Four of these bushes guide the upper half of a stamping tool on 25 mm posts, without play, at 50 strokes a minute; 48 are needed a year. Each sits in a 44 mm bore through the 40 mm upper shoe, under the flat face of the press ram, and runs on a cage 65 mm long with 14 rows of sixteen 3 mm balls, which it rolls down the post at half its own speed. The shoe's underside comes level with the top of the waiting cage 27.5 mm above the bottom of the stroke, finer guide pins enter their own bushes at 25 mm, by which time the posts must already be guiding well, and a 30 mm cap on each post passes up through the bush.

Balls roll directly on the bore, so the bush is 100Cr6, turned, hardened and ground inside and out. Post and balls measure 25 + 2 x 3 = 31 mm; a bore of 30.98 mm squeezes them by 0.02 mm and takes out all play. The 30 mm cap still passes.

The length is 58 mm: 38 mm in the shoe, which stays 2 mm short of the ram, and 20 mm below it. A bush flush with the shoe would meet the cage at 27.5 mm, hardly before the guide pins enter. This one meets it at 47.5 mm. At the bottom the cage is then 23.75 mm inside, with five rows of balls carrying instead of two.

Chamfers of 1.3 mm open the mouth to 33.6 mm, so the bush finds the balls without striking them. The outside is 43.97 mm, which leaves 0.03 mm for adhesive. The bush can then line itself up on its post while the bond cures, and errors between the bores within that gap do not matter.

The part in FreeCAD (millimetres):

```python
"""Main bush."""

import FreeCAD as App
import Part
from FreeCAD import Vector

BOND = 0.03
BALL_PRELOAD = 0.02
CAGE_D = 31
MAIN_BUSH_D = 44
MAIN_BUSH_L = 58

bore = CAGE_D - BALL_PRELOAD
seat = MAIN_BUSH_D
length = MAIN_BUSH_L

sleeve = Part.makeCylinder((seat - BOND) / 2, length)
sleeve = sleeve.cut(Part.makeCylinder(bore / 2, length))
rims = [e for e in sleeve.Edges if isinstance(e.Curve, Part.Circle)]
sleeve = sleeve.makeChamfer((seat - bore) / 10, rims)

result = sleeve
Part.show(result)
```
